On our tracked mower, a vertical steel plate carries the gearbox and sprocket of each track. It is welded to the track beam at its foot only, and it needs a brace to the frame post beside it.

Take the plate's inner face as datum. At 255 mm above the ground the post's flat outer face is 38.6 mm away. The post is 44.5 mm wide and leans 15 degrees, so the gap grows upward. The plate's top edge is at 286 mm.

Assume that the whole pull of the track, 2.8 kN, may act on the brace sideways at the plate. It sits in mud and wet grass. Quantity: 800 a year.

The gap is short and the load may come from any side, so a piece of square tube serves better than a flat bar. I choose 38.1 mm S235 tube with a 2.5 mm wall. It stays about 3 mm inside the post's width on each side, which leaves room for the weld, and its top stays 12 mm below the plate's edge.

With 2.8 kN at the plate and 44 mm of length on its longer side, the bending moment is 123 N m. Over a section modulus of about 3,550 mm³ that is 35 MPa, so the welds matter more than the tube.

One end is sawn square for the plate and the other at 15 degrees for the post. The length is 38.6 mm on the centre line. There are no holes and no other machining.

CAD program (build123d, mm):

```python
"""Drive strut. X runs from the plate's inner face to the post and Y points up; the origin is on the tube's centre line, 255 mm above the ground."""

from math import cos, radians, sin, tan
from build123d import *

PLATE_13 = 12.7
TUBE_R = 6.5
DRIVE_PLATE_Y = 503
STRUT_Z = 255
RAIL_WALL = 2.5
LEAN = 15
UPRIGHT_TOP = (404.5, 431)
REAR_CROSS = 38.1
STRUT_L = DRIVE_PLATE_Y - PLATE_13 - UPRIGHT_TOP[0] - (UPRIGHT_TOP[1] - STRUT_Z) * tan(radians(LEAN))


def polar(r, angle):
    return r * cos(radians(angle)), r * sin(radians(angle))


def box_section(w, h, wall, r=TUBE_R):
    with BuildSketch() as section:
        RectangleRounded(w, h, r)
        RectangleRounded(w - 2 * wall, h - 2 * wall, r - wall, mode=Mode.SUBTRACT)
    return section.sketch


with BuildPart() as strut:
    extrude(Plane.YZ * box_section(REAR_CROSS, REAR_CROSS, RAIL_WALL), STRUT_L + REAR_CROSS)
    split(bisect_by=Plane((STRUT_L, 0, 0), z_dir=(*polar(1, 180 - LEAN), 0)))

result = strut.part
```
